This part is the rear wall of the enclosure round an indexer's servo motor. A small box for sockets stands on its outside, and the wiring passes through the wall into that box.

- Datum: the wall's lower corner at the end next to the indexer.
- The enclosure's top and floor are 2 mm steel sheet, 262 mm apart inside and 255 mm long. The wall fits between them, flush with their rear edges.
- The box's outline covers 95 to 247 mm along and 133 to 263 mm up. Its 2 mm steel walls are permanently fixed to this part.
- Sockets, fittings and nuts in the box lie between 125 and 229 mm along and 152 and 241 mm up. The sockets are fitted ready wired, from inside the enclosure.
- The motor's flange stands 13 mm in front of the wall's outer face.
- Flood coolant outside; the seams must be tight.
- Yearly quantity: 300.

Two things shape this wall: it must join the enclosure tightly, and wired sockets must pass through it into the box behind.

It is a flat blank, laser cut from 2 mm S235 sheet. That matches the thickness of the sheets it is welded to and leaves 11 mm to the motor's flange. At 255 x 262 mm it fills the space between top and floor, so the seams lie at the outside corners where a torch reaches them. The box's upper wall, 261 to 263 mm up, will cover 152 mm of the top seam, so that seam is welded and dressed flush before the box goes on.

The opening is 128 x 106 mm with 8 mm corners, centred on the box. It clears the sockets and nuts by at least 6 mm on every side, so each socket can be pushed straight back into its hole. It also stops 12 mm inside the box's outline all round. The box's 2 mm walls therefore stand clear of the opening for welding, with a 10 mm ledge left inside them.

The part in CadQuery (millimetres):

```python
"""Back panel. The datum corner is at X 139, Y 9; X runs along, Y up.
The outer face, which carries the box, is at Z 0, and +Z points into the enclosure."""

import cadquery as cq

PLATE_FACE, CASE_DEPTH, CASE_BOTTOM, CASE_TOP = 139, 166, 7, 273
SHEET = 2
CASE_END = 394
BOX_X = 310
BOX_WIDTH = 152
BOX_TOP = 272
BOX_HEIGHT = 130
CASE_HEIGHT, CASE_AT = CASE_TOP - CASE_BOTTOM, (-CASE_DEPTH / 2, (CASE_TOP + CASE_BOTTOM) / 2)

# way into the rear box
opening = (
    cq.Workplane("XY")
    .center(BOX_X, BOX_TOP - BOX_HEIGHT / 2)
    .rect(BOX_WIDTH - 24, BOX_HEIGHT - 24)
    .extrude(SHEET)
    .edges("|Z")
    .fillet(8)
)

panel = (
    cq.Workplane("XY")
    .center((PLATE_FACE + CASE_END) / 2, CASE_AT[1])
    .rect(CASE_END - PLATE_FACE, CASE_HEIGHT - 2 * SHEET)
    .extrude(SHEET)
    .cut(opening)
)

result = panel
```
